We need the lower jaw of a toy dinosaur's head. A child poses it by hand and it must stay where it is put. Datum: the pivot axis, with x forward along the jaw's rim and z up from it, in mm.

Cheek plates stand at y = ±29. Each has a 7.3 bore on the axis, to y = 35, with a counterbore to y = 30 for a 7 x 1.5 rubber ring, to be squeezed by 0.25. A strip of teeth, 1.8 thick, lies flush with the rim. The tongue's two 3 mm pegs come down through it at x = 24 and 54, to z = -4.9.

When the jaw is fully open, a rib on the throat, 14 wide, meets its rear at x = -7.2, between 13.8 and 16.4 below the rim. The worst load is 20 N down on the chin, at x = 84. Make 60,000 a year.

The stop decides the structure. 20 N on the chin, about 78 mm ahead of the pivot when open, puts roughly 103 N on a rib only 15 mm below it, and the pivots must return that force.

The jaw is a moulded ABS tub with a 2 mm wall. A 1.5 mm web runs across it just ahead of the pivots. Two ribs tie the web to the rear wall, where the stop bears, and the side walls are thickened below the pivots.

The pivots are 7 mm pegs, cored to 3.4 mm to avoid sink. At about 56 N each, 3 mm out from the hub, they see 5 MPa. The hub faces stand at y = 28.75, which gives the rubber rings their 0.25 mm squeeze.

Ribs and peg sockets end 1.8 mm below the rim, so the tooth strip rests on them. Pegs and side grooves need slides in the mould.

The model, in CadQuery:

```python
"""Jaw. Its origin is on its pin, and its rim at z = 0."""

import math
from functools import cache
from itertools import accumulate
import cadquery as cq

WALL = 2.0
LEAST_DRAFT = 0.55
SKIN_DRAFT = 2.5
LINE_W, LINE_DEPTH = 0.8, 0.55  # moulded panel lines
MID = 1.3  # ribs and bosses reach this near to the skin
RIB = 1.2
BELOW = -1.0  # the skin starts this far behind its seam
CHEEK_Y = 29
JAW = [(-9, 27, 25, 0.7), (8, 27.5, 27, 0.66), (26, 26.5, 21, 0.62), (45, 24.5, 18, 0.6), (65, 22.5, 18, 0.58), (85, 21, 15, 0.56)]
JAW_ENDS = (7, 20)
FAR = 45
PEG_D = 3
PEG_LONG = 3.2
PEG_PLAY = 0.15
TONGUE_PEGS, GUM = (24, 54), 1.8
JAW_LINES = [[(1, -14), (17, -7)], [(10, -17), (28, -8)]]
JAW_RIM_LINE, JAW_RIM_FROM, JAW_REAR, JAW_REAR_DRAFT = 3.5, 12, -8, 3
JAW_SIDE = CHEEK_Y - 0.25
JAW_PEG_D, JAW_PEG_BORE, JAW_RING = 7, 3.4, (7, 1.5)
JAW_EAR = [(-7.4, -1), (9, -1), (9, 0.3), (3, 4), (-3, 4), (-7.4, 0.3)]  # blends the peg's hub into the rim
JAW_EAR_Y, JAW_THICK_Y = (25.5, 27), 24.2  # the wall under it is thick from this y on
JAW_WEB_X, JAW_RIB_Y = 7.3, (3.8, 5)  # a wall across the jaw, and two ribs from it to the stop


def tan(degrees):
    return math.tan(math.radians(degrees))


def through(rows, steps):
    """A curve through rows of sizes, steps apart, that never overshoots them; it runs on straight past its ends."""
    rates = [[(v - u) / h for u, v in zip(a, b)] for a, b, h in zip(rows, rows[1:], steps)]
    slopes = [rates[0], *([2 * p * q / (p + q) if p * q > 0 else 0 for p, q in zip(a, b)] for a, b in zip(rates, rates[1:])), rates[-1]]
    places = [0, *accumulate(steps)]

    def at(s):
        if not 0 <= s <= places[-1]:
            k = 0 if s < 0 else -1
            return [v + p * (s - places[k]) for v, p in zip(rows[k], slopes[k])]
        k = min(sum(p <= s for p in places), len(steps)) - 1
        t, h = (s - places[k]) / steps[k], steps[k]
        return [
            (1 + 2 * t) * (1 - t) ** 2 * a + t * (1 - t) ** 2 * h * p + t * t * (3 - 2 * t) * b + t * t * (t - 1) * h * q
            for a, b, p, q in zip(rows[k], rows[k + 1], slopes[k], slopes[k + 1])
        ]

    return at


def section(poles):
    """A closed section: a smooth cubic curve drawn by seven poles, and a straight line back."""
    a, b, c, d, e, f, g = [cq.Vector(*p) for p in poles]
    points = [a, b / 4 + c * (7 / 12) + d / 6, c / 6 + d * (2 / 3) + e / 6, d / 6 + e * (7 / 12) + f / 4, g]
    curve = cq.Edge.makeSpline(points, tangents=[(b - a) * 3, (g - f) * 3], parameters=[0, 1, 2, 3, 4], scale=False)
    return cq.Wire.assembleEdges([curve, cq.Edge.makeLine(g, a)])


@cache
def jaw_skin(wall=0.0):
    """The jaw's sculpted body, wall inside its skin, with a dome at each end."""
    steps = [math.dist(a[:2], b[:2]) for a, b in zip(JAW, JAW[1:])]
    at = through(JAW, steps)
    first, last = JAW_ENDS[0], sum(steps) - JAW_ENDS[1]
    count = max(round((last - first) / 8), 6)
    places = [(first + (last - first) * k / count, 0) for k in range(count + 1)]
    for turn in (18, 35, 50, 63, 75, 85):
        sink = math.sin(math.radians(turn))
        places = [(first - (JAW_ENDS[0] - wall) * sink, turn), *places, (last + (JAW_ENDS[1] - wall) * sink, turn)]
    sections = []
    for s, turn in places:
        (x, half, depth, full), before, after = at(s), at(s - 3), at(s + 3)
        size = math.cos(math.radians(turn))
        half = (half - wall * math.hypot(1, (after[1] - before[1]) / (after[0] - before[0]))) * size
        depth = (depth - wall * math.hypot(1, (after[2] - before[2]) / 6)) * size
        lean = tan(SKIN_DRAFT) * min(1 / size, 4)
        side = [(half - BELOW * lean, -BELOW), (half - full * depth * lean, -full * depth), (half * full, -depth)]
        poles = [(x, y, z) for y, z in side] + [(x, 0, -depth)] + [(x, -y, z) for y, z in reversed(side)]
        sections.append(section(poles))
    return cq.Workplane(obj=cq.Solid.makeLoft(sections))


def jaw_tub(wall=0.0):
    rear = JAW_REAR + wall
    outline = [(rear - 5 * tan(JAW_REAR_DRAFT), 5), (rear + 40 * tan(JAW_REAR_DRAFT), -40), (100, -40), (100, 5)]
    return jaw_skin(wall).intersect(cq.Workplane("XZ").polyline(outline).close().extrude(FAR, both=True))


def turned(plane, profile):
    """A round feature about the plane's y axis, from a profile of (radius, height)."""
    return cq.Workplane(plane).polyline(profile).close().revolve(360, (0, 0, 0), (0, 1, 0))


def post(plane, d, y0, y1, draft=0.6):
    """A round post of diameter d at y0, which widens toward y1 by its draft."""
    return turned(plane, [(0, y0), (d / 2, y0), (d / 2 + abs(y1 - y0) * tan(draft), y1), (0, y1)])


def rib(x0, x1, y0, y1):
    """A rib of that plan at the gum, which widens downward by its draft."""
    spread = 2 * (FAR - GUM) * tan(LEAST_DRAFT)
    return (
        cq.Workplane("XY", origin=((x0 + x1) / 2, (y0 + y1) / 2, -FAR))
        .rect(x1 - x0 + spread, y1 - y0 + spread)
        .extrude(FAR - GUM, taper=LEAST_DRAFT)
    )


def socket(plane, d, mouth, depth, floor):
    """A hole with a lead-in, down from its mouth. It runs on to the floor, narrower, to core out its boss."""
    r, end = d / 2, mouth - depth
    return turned(plane, [
        (0, mouth + 0.1), (r + 0.35, mouth + 0.1), (r, mouth - 0.3), (r, end),
        (r - 0.3, end), (r - 0.3 - abs(floor - end) * tan(0.6), floor), (0, floor),
    ])


def floor(x):
    """The height of a socket's floor, just above the inside of the tub."""
    line = cq.Edge.makeLine(cq.Vector(x, 0, 0), cq.Vector(x, 0, -FAR))
    return 0.4 + min(v.Z for v in line.intersect(jaw_skin(WALL).val()).Vertices())


# the tub
jaw = jaw_tub().cut(jaw_tub(WALL))
jaw = jaw.cut(cq.Workplane("XY", origin=(-20, 0, 0)).box(120, 80, 5, centered=(False, True, False)))

# panel lines
marks = [
    cq.Workplane("XY", origin=(JAW_RIM_FROM, 0, -JAW_RIM_LINE))
    .box(100 - JAW_RIM_FROM, 80, LINE_W, centered=(False, True, True))
]
for (x0, z0), (x1, z1) in JAW_LINES:
    along = cq.Plane(origin=(x0, 0, z0), xDir=(x1 - x0, 0, z1 - z0), normal=(0, -1, 0))
    marks.append(
        cq.Workplane(along)
        .rect(math.hypot(x1 - x0, z1 - z0), 1.6, centered=(False, True))
        .extrude(FAR, both=True)
    )
for mark in marks:
    jaw = jaw.cut(mark.cut(jaw_skin(LINE_DEPTH)))

# pivots
pin = cq.Plane(origin=(0, 0, 0), xDir=(0, 0, -1), normal=(1, 0, 0))  # its y axis runs along the pin
r = JAW_RING[0] / 2 + JAW_RING[1] + 0.2
hub = turned(pin, [(0, JAW_SIDE - 3.1), (r, JAW_SIDE - 2.7), (r - 0.1, JAW_SIDE), (0, JAW_SIDE)])
ear = (
    cq.Workplane("XZ", origin=(0, JAW_EAR_Y[1], 0))
    .polyline(JAW_EAR).close()
    .extrude(JAW_EAR_Y[1] - JAW_EAR_Y[0])
)
root, tip = JAW_SIDE - 1, CHEEK_Y + 4.5
peg = turned(pin, [(0, root), (JAW_PEG_D / 2, root), (JAW_PEG_D / 2, tip - 0.4), (JAW_PEG_D / 2 - 0.3, tip), (0, tip)])
for feature in (hub, ear, peg):
    jaw = jaw.union(feature).union(feature.mirror("XZ"))

# ribs
web, rear = RIB / 2 + 0.15, JAW_REAR + 1.7
ribs = rib(JAW_WEB_X - web, JAW_WEB_X + web, -FAR, FAR)
for a, b in (JAW_RIB_Y, (JAW_THICK_Y, FAR - 1)):
    ribs = ribs.union(rib(rear, JAW_WEB_X, a, b)).union(rib(rear, JAW_WEB_X, -b, -a))
jaw = jaw.union(ribs.intersect(jaw_skin(MID)))

# bosses and sockets for the tongue's pegs
uprights = [cq.Plane(origin=(x, 0, 0), xDir=(0, 1, 0), normal=(1, 0, 0)) for x in TONGUE_PEGS]
for plane in uprights:
    jaw = jaw.union(post(plane, PEG_D + 2.6, -GUM, -FAR).intersect(jaw_skin(MID)))
for x, plane in zip(TONGUE_PEGS, uprights):
    jaw = jaw.cut(socket(plane, PEG_D + PEG_PLAY, -GUM, PEG_LONG, floor(x)))

bore = post(pin, JAW_PEG_BORE, JAW_SIDE - 0.8, FAR)
jaw = jaw.cut(bore).cut(bore.mirror("XZ"))

result = jaw
```
